A wafer-handling cabinet stands on a welded frame. This member closes the frame's foot at the rear, between two corner posts 1,537 mm apart.

Distances run from the left post's inner face:
- Posts are 50 × 50 mm. Foot plates lie under the member at 110 mm above the floor; floor sheets lie on it at 160 mm.
- Threaded M16 stems rise 18 mm above the foot plates at 18.5 and 1,518.5 mm.
- Three 50 mm cross members butt against its front at 298.5, 708.5 and 1,013.5 mm; a 50 mm post stands on it at 1,013.5 mm. Four 20 mm floor bearers butt against its front too, at 10, 151, 856 and 978.5 mm.
- Floor sheets take M4 screws from above at 48.5, 958.5, 1,049.75 and 1,525.75 mm; rear panels take M4 at 1,001.5 and 1,025.5 mm, at mid-height.
- Load: 1,000 N midway between the stems.
- 60 a year.

Post width and the two levels set a 50 × 50 mm outside, so the wall is what remains to choose. Six M4 screws must hold in it without nuts, because nobody can reach inside a closed tube. A 4 mm wall gives nearly six turns of thread.

Strength follows easily. Taken as a beam on the two stems, 1,000 × 1,500 / 4 = 375 N·m gives about 40 MPa with a screw hole taken off the section. S235 yields at 235 MPa.

Square tube is sawn to 1,537 mm and welded between the posts. The six threads are cut after welding, through templates, so that weld shrinkage does not move them. Two 18 mm holes in the lower wall alone let the foot stems rise inside.

The model, in OpenSCAD:

```openscad
// Rear base rail, stood on end: z = 0 is its left end, at the left post's inner face; x looks down, y to the rear.
// The frame's x, in which the places below are given, has its zero 503.5 to the right of that end.

$fn = 96;
eps = 0.1;

function both(half, middle = 0) = [middle - half, middle + half];

LEFT = -555;
RIGHT = 1085;
SHEET = 1.5;
TUBE = 50;
TUBE_WALL = 4;
FRAME_X = [LEFT + SHEET, RIGHT - SHEET];
LEFT_POST = FRAME_X[0] + TUBE / 2;
MID_POST = 510;
RIGHT_POST = FRAME_X[1] - TUBE / 2;
CHAMBER_X = [LEFT_POST + TUBE / 2, MID_POST - TUBE / 2];
BAY_X = [MID_POST + TUBE / 2, RIGHT_POST - TUBE / 2];
BAY_MIDDLE = (BAY_X[0] + BAY_X[1]) / 2;
RAIL_L = BAY_X[1] - CHAMBER_X[0];
STEM_HOLE = 18;
FOOT_INSET = 70;
FOOT_X = [LEFT + FOOT_INSET, RIGHT - FOOT_INSET];
SCREW_M = 4;
BACK_SCREW_X = both(12, MID_POST);
FLOOR_SCREW_X = both(455);
BAY_FLOOR_SCREW_X = both(238, BAY_MIDDLE);

// Sides of the rail, as angles about its length
UNDERSIDE = 0;
REAR = 90;
UPSIDE = 180;

module centred(w, h, r) {
    offset(r = r) offset(delta = -r) square([w, h], center = true);
}

// Holes through one wall, at these x of the frame
module drill(xs, side, d) {
    for (x = xs)
        translate([0, 0, x - CHAMBER_X[0]])
            rotate([0, 0, side])
                translate([TUBE / 2 - TUBE_WALL - 1, 0, 0])
                    rotate([0, 90, 0])
                        cylinder(d = d, h = TUBE_WALL + 1 + eps);
}

difference() {
    linear_extrude(RAIL_L)
        centred(TUBE, TUBE, 1.5 * TUBE_WALL);
    translate([0, 0, -eps])
        linear_extrude(RAIL_L + 2 * eps)
            centred(TUBE - 2 * TUBE_WALL, TUBE - 2 * TUBE_WALL, 0.5 * TUBE_WALL);

    // Tapped holes for the back panels, the chamber's floor and the bay's floor
    drill(BACK_SCREW_X, REAR, SCREW_M);
    drill(FLOOR_SCREW_X, UPSIDE, SCREW_M);
    drill(BAY_FLOOR_SCREW_X, UPSIDE, SCREW_M);

    // Stems of the feet
    drill(FOOT_X, UNDERSIDE, STEM_HOLE);
}
```
